A braided cable bundle, about 8.5 x 7.2 mm, passes through one plate of a robot's elbow fork in a duct made of two halves, so that its plugs can go through first. This is the half at positive x. From the elbow axis, z runs along the forearm, and the plate lies between y = -45 (outside) and -34. Its slot is 16 mm wide from z = 27 to 106, with 5 mm corners. At z = 70 a recess 42 x 12 mm and 3 mm deep has an M3 thread at x = 15. The bundle comes from outside, passes y = -42, z = 41 at 20° to the plate, must be gripped there, and may come out inside only beyond z = 73. The other half meets this one at x = 0, with pegs 2.5 mm thick and 3 mm long at (y, z) = (-37.3, 31) and (-39.5, 102.9). Just outside the plate, a ring of 46.9 mm inner radius turns about the axis. Annual quantity: 500.

What matters here is a slanted, partly closed channel. It lies open at x = 0, so a mould that opens along x would form it, with a slide only for the screw's hole. But 500 a year would hardly repay a mould. Sintered PA12 needs none, and paint matches it to the fork.

The lid fills its half of the slot with 0.25 mm of play, so the slot itself keeps both halves shut. The throat, half of an 8.5 x 7.2 mm passage at 20°, grips the braid. A 4 mm boss on the outside lengthens it, and stays within the turning ring.

Behind the throat the channel widens to 6 mm in this half. A 1.2 mm wall closes it outside and a 1 mm wall inside, up to the window that begins at about z = 74.

One ear, 3 mm thick, lies in the plate's recess and has a countersunk hole, so the screw's head stays flush. Two holes, 3 mm across and 3.5 mm deep, take the pegs with enough play for printed parts.

CAD program (CadQuery, mm):

```python
"""Elbow duct lid."""

import math
import cadquery as cq

FORE_FACE = 45
FORK_GAP = 34
DUCT_HALF = 8
DUCT_START = 27
DUCT_END = 106
DUCT_SCREW = (15, 70)
WEDGE_TIP = 70
DUCT_BORE = (8.5, 7.2)
CLEAR = {3: 3.4}


def panel(wide, high, radius, z, y, thick):
    """A plate with rounded corners, centred on x = 0 and z, from y forward to y - thick."""
    return cq.Workplane("XZ", origin=(0, y, z)).rect(wide, high).extrude(thick).edges("|Y").fillet(radius)


DUCT_SCREWS = [(k * DUCT_SCREW[0], DUCT_SCREW[1]) for k in (-1, 1)]
DUCT_EAR, WEDGE_SLOPE = 3, math.tan(math.radians(39.5))


def duct_outline(play=0):
    return panel(
        2 * (DUCT_HALF - play), DUCT_END - DUCT_START - 2 * play, 5 - play,
        (DUCT_START + DUCT_END) / 2, -FORK_GAP, FORE_FACE - FORK_GAP,
    )


def duct_ears(play=0):
    return panel(2 * (DUCT_SCREW[0] + 6 - play), 12 - 2 * play, 5 - play, DUCT_SCREW[1], DUCT_EAR - FORE_FACE, DUCT_EAR)


DUCT_GRIP, DUCT_WAY = (0, -42, 41), (0, math.sin(math.radians(20)), math.cos(math.radians(20)))
DUCT_WINDOW, DUCT_PEG, DUCT_PEGS = DUCT_END - 6, (2.5, 3), [(-37.3, 31), (-39.5, DUCT_END - 3.1)]


def elbow_duct():
    """Both halves in one piece. The duct leads the bundle through the fork's plate, and opens inside only beyond z = 73. Its throat grips the braid."""
    eaves = WEDGE_TIP + 3 + 6 * WEDGE_SLOPE
    floor = 1.2 - FORE_FACE

    cavity = cq.Workplane("XY", origin=(-6, floor, 46)).box(
        12, -FORK_GAP - 1 - floor, DUCT_WINDOW - 46, centered=False
    )
    window = (
        cq.Workplane("XZ", origin=(0, -FORK_GAP, 0))
        .polyline([(0, WEDGE_TIP + 3), (6, eaves), (6, DUCT_WINDOW), (-6, DUCT_WINDOW), (-6, eaves)])
        .close()
        .extrude(-FORK_GAP - floor)
        .edges("|Y").edges("<Z").fillet(4)
    )
    start = cq.Vector(*DUCT_GRIP) - cq.Vector(*DUCT_WAY) * 20
    throat = (
        cq.Workplane(cq.Plane(origin=start.toTuple(), xDir=(1, 0, 0), normal=DUCT_WAY))
        .placeSketch(cq.Sketch().rect(*DUCT_BORE).vertices().fillet(0.5))
        .extrude(27)
    )

    body = (
        duct_outline(0.25)
        .union(duct_ears(0.25))
        .union(panel(15, 8, 2, DUCT_GRIP[2] + 1, -FORE_FACE, 4))
        .cut(cavity)
        .cut(window)
        .cut(throat)
    )
    return (
        body.copyWorkplane(cq.Workplane("XZ", origin=(0, -FORE_FACE, 0)))
        .pushPoints(DUCT_SCREWS)
        .cskHole(CLEAR[3], 6.8, 90, depth=DUCT_EAR)
    )


def duct_pegs(play=0):
    return cq.Workplane("YZ").pushPoints(DUCT_PEGS).circle((DUCT_PEG[0] + play) / 2).extrude(DUCT_PEG[1] + play)


half = cq.Workplane("XY", origin=(0, -60, 0)).box(40, 60, 120, centered=False)

result = elbow_duct().intersect(half).cut(duct_pegs(0.5))
```
